A small trolley's drive arms each rock on a block under its base pan. The block also aims the drive wheel, so it must sit square. Datum: mid-width on the pivot axis; y back, z up, in mm.

1. Seat against the pan at z 11. The pan offers M4 nuts at (0, -11) and (0, 33), and 4.1 mm locating holes at (-9, -11) and (-9, 33).
2. Clear a 9.5 mm screw head under the pan at (0, 15), and let a key reach it from below.
3. Hold two flanged plastic bushes for an 8 mm screw along x: outside diameter 10, flanges 15 × 1.
4. Fit between arm legs 32 apart, above a web at z -13 that swings 2.5°.
5. Hold a 6 mm spring pin across at y 46, which ends the swing.
6. Carry 160 N, with knocks of 310 N.

Two per trolley make 600 a year.

Seat, pivot bore and locating holes must agree, or the wheel will not run straight. I mill the block from 6061-T6 flat bar; the seat and dowel holes come first, and the bore is then reamed parallel to the seat and square to the line through the dowel holes.

It is 29.4 mm wide, so with both bush flanges it measures 31.4 mm and has 0.3 mm of play at each leg. From y -18 to 54 it holds both screws and the pin. The underside at z -7 leaves 2 mm below the bore, and 6 mm above the web for screw heads and swing.

Two 4 mm dowels, pressed 7 mm deep and 44 mm apart, set the aim. With 0.1 mm of play in the pan, the error is about 0.13°. An 11 mm hole passes the pan's screw head and its key.

Bush pressure is 160 / (2 × 8 × 10) = 1 MPa, low for plastic. All cross holes are chamfered so that bushes and pin enter cleanly.

The model, in CadQuery:

```python
"""Pivot block."""

import cadquery as cq

M4_CLEAR = 4.5
BASE_Z = 42
BASE_T = 3
PIVOT_Z = 31
DRIVER_HOLE = 11
BUSH_D = 10
PRESS = 0.02
BLOCK_W, BLOCK_L, BLOCK_NOSE, BLOCK_LOW, BLOCK_SCREWS, PILLAR_AT = 29.4, 72, 18, -7, (-11, 33), 15
DOWEL_X = -9
DOWEL_D = 4
DOWEL_L = 10
STOP_AT = 46
STOP_PIN_D = 6
BLOCK_TOP = BASE_Z - PIVOT_Z
DOWEL_IN = DOWEL_L - BASE_T
LEFT = "<X"
RIGHT = ">X"

block = (
    cq.Workplane("XY", origin=(0, -BLOCK_NOSE, BLOCK_LOW))
    .box(BLOCK_W, BLOCK_L, BLOCK_TOP - BLOCK_LOW, centered=(True, False, False))
)
for way in (LEFT, RIGHT):
    block = block.faces(way).workplane(origin=(0, 0, 0)).cskHole(BUSH_D, BUSH_D + 0.8, 90)

block = (
    block.faces(">Z").workplane(origin=(0, 0, 0))
    .pushPoints([(0, u) for u in BLOCK_SCREWS])
    .hole(M4_CLEAR)
)
dowels = [(DOWEL_X, u) for u in BLOCK_SCREWS]
block = (
    block.faces(">Z").workplane(origin=(0, 0, 0))
    .pushPoints(dowels)
    .cskHole(DOWEL_D - PRESS, DOWEL_D + 0.6, 90, depth=DOWEL_IN)
    .faces(">Z").workplane(origin=(0, 0, 0))
    .pushPoints(dowels)
    .hole(DOWEL_D - 0.2)
)
block = block.faces(">Z").workplane(origin=(0, PILLAR_AT, 0)).hole(DRIVER_HOLE)
block = (
    block.faces(RIGHT).workplane(origin=(0, STOP_AT, 0))
    .cskHole(STOP_PIN_D, STOP_PIN_D + 0.8, 90)
)

result = block
```
